Four motor speed controllers in a drone shed their heat into an aluminium plate. Each lies on a soft thermal pad and needs holding down so that the pad stays squeezed under vibration.

- Datum: the plate's top face, under the controller's middle.
- Controller: 40 mm long, 18 mm wide, 8 mm high; wires leave both ends.
- Pad: 2 mm thick when free; it works best squeezed by a quarter.
- Plate: two M3 threads, 15 mm to either side of the middle, across the controller.
- Room: the plate's edge is 20 mm away on one side. On the other a circuit board starts at 17 mm, its underside 6 mm above the plate. The board is fitted after the clips and lifts off before them.
- The controller must come out with a hex key.
- Warm air, up to 35 °C outside.
- Quantity: 400 a year.

The pad's squeeze has to come from the shape, not from how hard someone turns a screw. A rigid top hat does that: its inner height is 9.5 mm, which is the 8 mm controller plus a pad pressed to 1.5 mm. Tightening the feet onto the plate always gives the same squeeze.

It is laser-cut from 0.8 mm 5052 and bent over a mandrel, which at 400 a year needs no press tool. 5052 takes the 0.8 mm inside bends. The strip is 12 mm wide, so it crosses the middle of the controller and leaves both wired ends free.

Inside it is 19.2 mm wide, 0.6 mm to spare on each side. The feet reach 19.5 mm from the middle, just inside the plate's edge. Their 3.4 mm holes are 30 mm apart, far enough out for a screw head to clear the bend. The inner foot is low enough to pass under the circuit board. It reaches 2.5 mm under the board, and a 5.7 mm screw head 0.85 mm, so neither can be lifted out while the board is on. Once the board is off, a hex key frees the controller.

The part in CadQuery (millimetres):

```python
"""Controller clip."""

import math
import cadquery as cq

CLEAR = {2: 2.4, 2.5: 2.9, 3: 3.4}  # ISO 273 medium
ESC_W = 18
ESC_H = 8
THERMAL_GAP = 1.5
CLIP_T, CLIP_W, CLIP_L, CLIP_BEND, CLIP_HOLE_PITCH, CLIP_PLAY = 0.8, 12, 39, 0.8, 30, 0.6
UP = (True, True, False)

half, top = ESC_W / 2 + CLIP_PLAY, THERMAL_GAP + ESC_H
p = (
    cq.Workplane("XY")
    .box(CLIP_L, CLIP_W, CLIP_T, centered=UP)
    .union(cq.Workplane("XY").box(2 * (half + CLIP_T), CLIP_W, top + CLIP_T, centered=UP))
    .cut(cq.Workplane("XY").box(2 * half, CLIP_W, top, centered=UP))
)
for x, z, radius in ((half, top, CLIP_BEND), (half + CLIP_T, CLIP_T, CLIP_BEND),
                     (half + CLIP_T, top + CLIP_T, CLIP_BEND + CLIP_T), (half, 0, CLIP_BEND + CLIP_T)):
    p = (
        p.edges("|Y")
        .filter(lambda e: math.dist((abs(e.Center().x), e.Center().z), (x, z)) < 0.01)
        .fillet(radius)
    )

result = (
    p.copyWorkplane(cq.Workplane("XY", origin=(0, 0, CLIP_T)))
    .pushPoints([(-CLIP_HOLE_PITCH / 2, 0), (CLIP_HOLE_PITCH / 2, 0)])
    .hole(CLEAR[3])
)
```
